A stainless piston of 17.6 mm diameter slides in a hard-anodised 18 mm aluminium bore and must never touch it. This ring guides one end of the piston from a groove 3 mm wide with a 15 mm root diameter, and has to be fitted over the 17.6 mm land beside it. The gear teeth press the piston sideways with up to 75 N at one ring, at speeds up to 69 mm/s, in grease and at 5 to 60 °C; 16,000 rings a year are needed.

Acetal slides well on an anodised bore and is stiff enough to hold the gap. At 75 N the pressure is 75 / (17.9 × 2.9) = 1.4 MPa, which is light for it.

The outside is 17.9 mm, so the ring has 0.1 mm of play in the bore and stands 0.15 mm proud of the piston all round. The inside matches the 15 mm root. At 2.9 mm wide it moves freely in the groove.

A closed ring wouldn't pass the 17.6 mm land, so a 0.8 mm slit lets it spring open. The slit also gives the plastic room to expand when warm. The ring is turned from tube and slit afterwards.

The model, in CadQuery:

```python
"""Wear ring."""

import cadquery as cq

BORE_D = 18
WEAR_ROOT_D = 15
WEAR_W, WEAR_PLAY, WEAR_SLIT = 2.9, 0.1, 0.8

ring = (
    cq.Workplane("XY")
    .circle((BORE_D - WEAR_PLAY) / 2)
    .circle(WEAR_ROOT_D / 2)
    .extrude(WEAR_W)
)
slit = cq.Workplane("XY").box(BORE_D, WEAR_SLIT, WEAR_W, centered=(False, True, False))

result = ring.cut(slit)
```
